The splash door of a grinding machine has a window opening of 500 x 140 mm with rounded corners, crossed by steel bars. It needs a clear pane behind it that keeps coolant and grit in and survives a knock.

Six M5 studs are welded to the back of the door's sheet. From the window's centre they stand at -255, 0 and 255 mm across and 90 mm above and below. Each has a foot 6.5 mm wide and 0.8 mm high and is 16 mm long; a 1 mm washer of 10 mm and a 4.7 mm nut go on it. The space behind the sheet is free for 305 mm to each side and 130 mm up and down. The shop's temperature may differ by 30 K from that at assembly. 120 doors a year, one pane each.

Glass would seal as well but could break into the work area, so the pane is polycarbonate. It is routed from 6 mm sheet, which needs no mould.

At 570 x 210 mm it overlaps the opening by 35 mm all round and takes in the studs, with 30 mm beyond them at the ends and 15 mm above and below. The corners are rounded to 12 mm.

Polycarbonate grows about 53 millionths per kelvin more than steel. Over 255 mm and 30 K that is 0.4 mm, so round, tight holes would strain the sheet. Welded studs can also stand some 0.5 mm out of place, which makes 0.9 mm. The six holes are therefore round and 8.5 mm wide. They clear the feet by 1 mm each way, which lets the pane lie flat on the door. Slots of 6.8 x 7.8 mm would leave 0.65 mm each way along its length but only 0.15 mm across it, and growth over 90 mm takes 0.14 mm of that, so the pane might not go over the studs.

With a stud 1 mm off the middle of its hole, the hole's far edge is 5.25 mm from the stud's axis, and a 10 mm washer reaches only 5 mm. The door's designer is therefore asked for washers 15 mm wide and 1.2 mm thick in their place. Pane, washer and nut then take 11.9 mm of the 16 mm studs.

CAD program (CadQuery, mm):

```python
"""Window pane."""

import cadquery as cq

WINDOW = (500, 140)
PANE_T = 6
PANE_STUDS = [(x, y) for x in (-255, 0, 255) for y in (-90, 90)]

result = (
    cq.Workplane("XY")
    .box(*[side + 70 for side in WINDOW], PANE_T, centered=(True, True, False))
    .edges("|Z")
    .fillet(12)
    .faces(">Z")
    .workplane(origin=(0, 0, PANE_T))
    .pushPoints(PANE_STUDS)
    .circle(8.5 / 2)  # 1 mm clear of the studs' feet all round
    .cutThruAll()
)
```
